Two gearboxes stand side by side on a thin circuit board, each with a wheel outside. A fore-and-aft push on a wheel tries to turn its gearbox about the vertical, and this cross-piece has to hold the pair parallel.

Datum is the robot's middle plane. Each gearbox has an upright ear whose inner face is 49 mm from it. The ear is 2 mm thick and has a 2.4 mm hole. A half-round saddle, 4 mm across and open at the top, reaches 3 mm inward below the hole. Its first 1 mm, next to the ear, is widened to 5.5 mm to take a washer of 5 mm. Washers 0.3 mm thick go on both sides of each ear. The piece is lowered in from above after the gearboxes are fixed.

The board's rear face is 14 mm ahead of the holes' line, and the gearbox tops are 5 mm below it. People will grab it: allow 20 N at mid-span. 20 a year.

A plain rod does this. Its length follows from the ears and washers: 2 x (49 - 0.3) = 97.4 mm, so the end faces seat squarely and set the spacing.

The saddles allow 4 mm, and I choose 3.5 mm to leave 0.25 mm all round for dropping it in. With 20 N at mid-span the moment is 20 x 97.4 / 4 = 487 N mm, which gives 116 MPa, well below the yield of aluminium 6061-T6. It bends by about 0.8 mm, far from the board.

It is turned from bar. Each end is tapped M2, 5 mm deep, in a 6.5 mm hole, so one screw through each ear clamps it and it can push as well as pull. The ends have 0.2 mm chamfers. The outside is painted black.

The model, in FreeCAD:

```python
"""Tie rod."""

import math

import FreeCAD as App
import Part
from FreeCAD import Vector

CASE_Y = 31  # from the middle plane to a gearbox's inner face
CASE_DEPTH = 18  # from there out to the ear's inner face
M2_WASHER = (2.2, 5, 0.3)
ROD_D = 3.5
ROD_L = 2 * (CASE_Y + CASE_DEPTH - M2_WASHER[2])
ROD_THREAD = (2, 1.6, 5, 6.5)  # M2: size, tap drill, thread depth, hole depth


def drill_point(d):
    return d / 2 / math.tan(math.radians(59))


def tapped_hole(size, core, thread_depth, depth):
    """A blind tapped hole from z = 0 down, with its drill's point."""
    point = drill_point(core)
    thread = Part.makeCylinder(size / 2, thread_depth, Vector(0, 0, -thread_depth))
    drill = Part.makeCylinder(core / 2, depth - thread_depth, Vector(0, 0, -depth))
    tip = Part.makeCone(0, core / 2, point, Vector(0, 0, -depth - point))
    return thread.multiFuse([drill, tip]).removeSplitter()


rod = Part.makeCylinder(ROD_D / 2, ROD_L, Vector(0, 0, -ROD_L / 2))
rod = rod.makeChamfer(0.2, [e for e in rod.Edges if isinstance(e.Curve, Part.Circle)])

top_hole = tapped_hole(*ROD_THREAD).translated(Vector(0, 0, ROD_L / 2))
bottom_hole = top_hole.rotated(Vector(0, 0, 0), Vector(1, 0, 0), 180)
rod = rod.cut(top_hole).cut(bottom_hole)

result = rod
Part.show(result)
```
